Needed 40,000 times a year, two to a lamp: a hand lever that tightens a slit clamp on a telescopic column with about 1 N m, without tools. From the clamp's flat face, where the lever bears round a 5.4 mm hole, a captive M5 nut lies 10.5 to 15.2 mm deep. Outwards from the same face, the column's round body reaches 9.3 mm, cut back round the hole's axis to leave a recess 11.4 mm across for the lever's hub, and the blade of a neighbouring lever, whose axis is 35 mm away along the column, sweeps from 20 mm outwards.

The lever has to turn between the column's body and the neighbouring blade, a space from 9.3 to 20 mm off the clamp's face. A 13 mm hub carries a 6 mm blade, so it runs from 13 to 19 mm, with 3.7 mm behind it and 1 mm in front.

The blade reaches 26 mm from the axis, so 40 N near its tip gives about 1 N m. Halfway out, where the blade has narrowed to about 4.6 x 6 mm, that bends it to about 25 MPa, which suits PA6-GF30. A 12 mm tail on the other side gives the thumb a hold.

It is injection moulded over an M5 x 30 hexagon bolt. The blade is widest round the bolt's head, which keys it against turning, with about 2 mm of plastic on top. The bolt stands out 16.4 mm and passes right through the nut.

The model, in OpenSCAD:

```openscad
// Lever.

$fn = 96;

LEVER_L = 26;
LEVER_W = 6;
LEVER_COVER = 0.6;
LEVER = [13, 30];  // hub, bolt
NUTS = [[4, 7], [5, 8], [8, 13]];  // across flats
HEADS = [[5, 3.5], [8, 5.3]];

TAPER = 1;
EDGE_R = 1.2;
STEPS = 16;  // segments per fillet
eps = 0.01;

function reversed(v) = [for (i = [len(v) - 1 : -1 : 0]) v[i]];

function heading(a, b) = atan2(b.y - a.y, b.x - a.x);

// Arc that rounds corner p between a and b; r < 0 for an inner corner.
function corner(a, p, b, r, inset) =
    let (
        start = heading(a, p) - 90,
        turn = (heading(p, b) - heading(a, p) + 540) % 360 - 180,
        mid = start + turn / 2,
        centre = p - r / cos(turn / 2) * [cos(mid), sin(mid)]
    )
    [for (i = [0 : STEPS])
        let (t = start + turn * i / STEPS)
        centre + (r - inset) * [cos(t), sin(t)]];

// Rounded outline of the lever, moved inwards by inset.
function drop(inset) =
    let (
        side = [[-12, 2.5], [0, 7.5], [13, 2.3], [LEVER_L, 2.1]],
        radii = [1.8, 9, -9, 1.8],
        outline = concat([for (p = side) [p.x, -p.y]], reversed(side)),
        r = concat(radii, reversed(radii)),
        n = len(outline)
    )
    [for (i = [0 : n - 1])
        each corner(outline[(i + n - 1) % n], outline[i],
                    outline[(i + 1) % n], r[i], inset)];

module hexagon(across, depth) {
    cylinder(h = depth, d = across / cos(30), $fn = 6);
}

// Drafted lever with a rounded top edge, skinned over [height, inset] sections.
module lever_body() {
    zc = LEVER_W - EDGE_R;
    inset_c = zc * tan(TAPER) + EDGE_R / cos(TAPER);
    sections = concat(
        [[0, 0]],
        [for (i = [0 : STEPS])
            let (a = TAPER + (90 - TAPER) * i / STEPS)
            [zc + EDGE_R * sin(a), inset_c - EDGE_R * cos(a)]]
    );
    n = len(drop(0));
    top = (len(sections) - 1) * n;

    polyhedron(
        points = [for (s = sections) for (p = drop(s[1])) [p.x, p.y, s[0]]],
        faces = concat(
            [[for (i = [0 : n - 1]) i]],
            [for (k = [0 : n : top - n]) for (i = [0 : n - 1])
                let (j = (i + 1) % n)
                each [[k + i, k + n + i, k + n + j],
                      [k + i, k + n + j, k + j]]],
            [[for (i = [n - 1 : -1 : 0]) top + i]]
        ),
        convexity = 4
    );
}

module make_lever(hub, bolt) {
    difference() {
        union() {
            translate([0, 0, hub])
                lever_body();
            // stem
            rotate_extrude()
                polygon([[0, 0], [5.3, 0], [5.5, hub],
                         [5.5, hub + eps], [0, hub + eps]]);
        }
        lever_bolt(hub, bolt);
    }
}

module lever_bolt(hub, bolt) {
    translate([0, 0, hub + LEVER_COVER])
        make_bolt(5, bolt);
}

module make_bolt(d, length) {
    // shank
    translate([0, 0, -length])
        cylinder(h = length + eps, d = d);
    hexagon(lookup(d, NUTS), lookup(d, HEADS));
}

make_lever(LEVER[0], LEVER[1]);
```
